The base is the backbone of a linear slide with 350 mm travel. Datum: drive-end face y = 0, centre plane x = 0, underside z = 0; far face y = 490.
- Two hardened raceway strips, 3.6 x 7.5 mm, face each other with their fronts at x = ±15.9, centred at z = 14, in 0.1 mm of epoxy.
- A slider runs between them: 30.2 wide from z = 7 to 20, 28 wide above.
- End blocks: four M3 at each end, x = ±23, z = 5 and 16.5. Their noses reach 16 mm in, up to 35 wide at z = 25.
- Side covers: faces at x = ±17.5 and ±19.25, feet at z = 20, M2 screws at y = 25 and 465, z = 23.5.
- Machine frame: x = ±23, y = 25, 125, 225, 325, 425, 450, M4 from above or M5 from below; 4 mm pins at x = 0, y = 75 and 375.
- Cable socket: M2.5 at y = 190 and 210, z = 10, right side.
- End-stop push: 2.4 kN at z = 28.
- 1,200 a year.

One section runs the whole length, so I extrude it in 6063-T6. The die can't hold the sole or the raceway channels closely enough, so those are milled. The channels are 7.7 mm high, which leaves the epoxy its 0.1 mm all round.

The body is 54 wide, with ledges at z = 21 for the frame screws. Each hole is 4.2 mm right through for M4, and tapped M5 only 9 mm up from below, so the thread ends under the raceway channel, which starts at z = 10.15. The sole is relieved by 0.5 mm in the middle and stands on two strips.

Lips rise to z = 26 to hold the side covers, whose feet drop into a groove 1 mm deep. They stand 0.5 mm clear of the slider and are cut away over the last 20 mm at each end for the block noses. The M3 end threads are 7 mm deep, for the pull of the end stop.

CAD program (FreeCAD, mm):

```python
"""Base."""

import FreeCAD as App
import Part
from FreeCAD import Vector

LENGTH, BASE_W, LEDGE_Z = 490, 54, 21
UPPER_W = 38.5
RECESS_Z, RECESS = (5, 15), 0.5
FIX_X, FIX_Y = 23, (25, 125, 225, 325, 425, 450)  # for ISO 4762 M4, whose heads clear the side covers
FIX_TAP = 9  # M5 from below
PIN_Y, PIN_D, PIN_DEPTH = (75, 375), 4, 4  # locating holes underneath
FLOOR_Z, TROUGH_X, SOLE_X = 6.5, 16.3, 15
LIP_X, LIP_Z, LIP_CUT = 14.5, 26, 20  # the lip that the side covers are screwed to
LIP_ROOT = 0.2  # the lip overhangs only from so far above the ledge, so that the noses float freely where it is cut back
FOOT_DEPTH, FOOT_PLAY = 1, 0.3  # groove for the side cover's foot
LEAD_IN = 0.4
SIDE_WALL = 1.75
LIP_SCREW_Y = 25
LIP_SCREW_Z = 23.5
BALL_X = 15.5
BALL_Z = 14
RACE_GAP = 0.4
RACE_T = 3.6
RACE_H = 7.5
BOND = 0.1  # the epoxy bed round each raceway, which takes up the errors of the milled channel
END_SCREWS = [(side * 23, z) for side in (-1, 1) for z in (5, 16.5)]  # on these a block floats 0.2 each way, until the ball screw has centred it
SOCKET_Y = 200
SOCKET_SCREW_Y = 10
SIDE_X = UPPER_W / 2 - SIDE_WALL
CHANNEL_BACK, CHANNEL_H = BALL_X + RACE_GAP + RACE_T + BOND, RACE_H + 2 * BOND
RECESS_MID = sum(RECESS_Z) / 2
FIX_HOLES = [(side * FIX_X, y) for side in (-1, 1) for y in FIX_Y]
PITCH = {2: 0.4, 2.5: 0.45, 3: 0.5, 4: 0.7, 5: 0.8}
TAP_DRILL = {2: 1.6, 2.5: 2.05, 3: 2.5, 4: 3.3, 5: 4.2}
DOWN = Vector(0, 0, -1)
RIGHT = Vector(1, 0, 0)
LEFT = Vector(-1, 0, 0)
FAR = Vector(0, 1, 0)
NEAR = Vector(0, -1, 0)


def both_sides(half):
    """A whole outline from its right half."""
    return [*half, *[(-x, z) for x, z in reversed(half) if x]]


def holes(body, spots, face, d, depth):
    """The body with holes into a face that looks that way."""
    return body.cut([Part.makeCylinder(d / 2, depth, Vector(*spot), -face) for spot in spots])


def drilled_for(m, depth):
    """How deep the tap drill goes under a blind thread."""
    return depth + 2 * PITCH[m]


def tapped(body, spots, face, m, depth):
    body = holes(body, spots, face, m, depth)
    return holes(body, spots, face, TAP_DRILL[m], drilled_for(m, depth))


def base_outline():
    """The base's section."""
    side, channel, mouth = BASE_W / 2, CHANNEL_H / 2, CHANNEL_H / 2 + LEAD_IN
    return both_sides([
        (SOLE_X - RECESS, RECESS), (SOLE_X, 0), (side - 0.5, 0), (side, 0.5),
        (side, RECESS_Z[0]), (side - RECESS, RECESS_Z[0]), (side - RECESS, RECESS_Z[1]), (side, RECESS_Z[1]),
        (side, LEDGE_Z - 0.5), (side - 0.5, LEDGE_Z),
        (UPPER_W / 2 + FOOT_PLAY, LEDGE_Z), (UPPER_W / 2 + FOOT_PLAY, LEDGE_Z - FOOT_DEPTH), (SIDE_X, LEDGE_Z - FOOT_DEPTH),
        (SIDE_X, LIP_Z - 0.5), (SIDE_X - 0.5, LIP_Z), (LIP_X, LIP_Z), (LIP_X, LEDGE_Z + 1), (TROUGH_X, LEDGE_Z + LIP_ROOT),
        (TROUGH_X, BALL_Z + mouth), (TROUGH_X + LEAD_IN, BALL_Z + channel), (CHANNEL_BACK, BALL_Z + channel),
        (CHANNEL_BACK, BALL_Z - channel), (TROUGH_X + LEAD_IN, BALL_Z - channel), (TROUGH_X, BALL_Z - mouth),
        (TROUGH_X, FLOOR_Z + 0.5), (TROUGH_X - 0.5, FLOOR_Z)])


END_TAP, LIP_SCREWS_Y, SOCKET_TAP = 7, (LIP_SCREW_Y, LENGTH - LIP_SCREW_Y), 4.5

points = [Vector(x, 0, z) for x, z in base_outline()]
base = Part.Face(Part.makePolygon(points + points[:1])).extrude(Vector(0, LENGTH, 0))
for y in (0, LENGTH):  # the lips make way for the end blocks' noses
    base = base.cut(Part.makeBox(BASE_W, 2 * LIP_CUT, LIP_Z, Vector(-BASE_W / 2, y - LIP_CUT, LEDGE_Z)))
base = holes(base, [(x, y, 0) for x, y in FIX_HOLES], DOWN, TAP_DRILL[5], LEDGE_Z)
base = holes(base, [(x, y, 0) for x, y in FIX_HOLES], DOWN, 5, FIX_TAP)
base = holes(base, [(0, y, RECESS) for y in PIN_Y], DOWN, PIN_D, PIN_DEPTH)
for y, face in ((0, NEAR), (LENGTH, FAR)):
    base = tapped(base, [(x, y, z) for x, z in END_SCREWS], face, 3, END_TAP)
for side, face in ((-1, LEFT), (1, RIGHT)):
    base = holes(base, [(side * SIDE_X, y, LIP_SCREW_Z) for y in LIP_SCREWS_Y], face, 2, SIDE_X - LIP_X)
base = tapped(base, [(BASE_W / 2 - RECESS, SOCKET_Y + k * SOCKET_SCREW_Y, RECESS_MID) for k in (-1, 1)], RIGHT, 2.5, SOCKET_TAP)

result = base.removeSplitter()
Part.show(result)
```
